- Carries a cart's ratings and warnings, to be read by someone standing beside it.
- Fixed flat to a painted steel girder side by four 3 mm drive rivets. Datum: the plate's centre; rivets at ±91.5 across and ±62 up.
- A second plate is fixed beside it, its centre 200 mm away, level with this one.
- No load; it is wiped clean, and sleeves and hands brush past it.
- Works dust and some damp.
- 240 a year.

Legible text wants all the area there is, so the plate is 199 mm wide, leaving a 1 mm gap to its neighbour, and 140 high. The rivets then lie 8 mm in from the edges, enough to hold the corners flat.

I use 1 mm aluminium 5052. It does not rust when wiped, and it takes anodising, which hardens the face. Steel would need paint that wears off with the text. The holes are 3.4 mm, so four rivets go in even if the drilled girder is slightly out. Corners are rounded to 2 mm and the front edge is bevelled by 0.5, because a thin sheet edge at this place would cut a hand. Laser cutting suits the number and needs no die.

CAD program (build123d, mm):

```python
"""Data plate."""

from build123d import *

EDGE_BREAK = 0.5  # ground on the front edge, for the hand
DATA_PLATE = (199, 140, 1)
DATA_RIVET_IN = 8
RIVET_D = 3
CUT = Mode.SUBTRACT
DATA_RIVETS = [(a * (DATA_PLATE[0] / 2 - DATA_RIVET_IN), b * (DATA_PLATE[1] / 2 - DATA_RIVET_IN)) for a in (-1, 1) for b in (-1, 1)]

with BuildPart() as plate:
    with BuildSketch():
        RectangleRounded(*DATA_PLATE[:2], 2)
        with Locations(*DATA_RIVETS):
            Circle(RIVET_D / 2 + 0.2, mode=CUT)
    extrude(amount=DATA_PLATE[2])
    chamfer(plate.faces().sort_by(Axis.Z)[-1].outer_wire().edges(), EDGE_BREAK)

result = plate.part
```
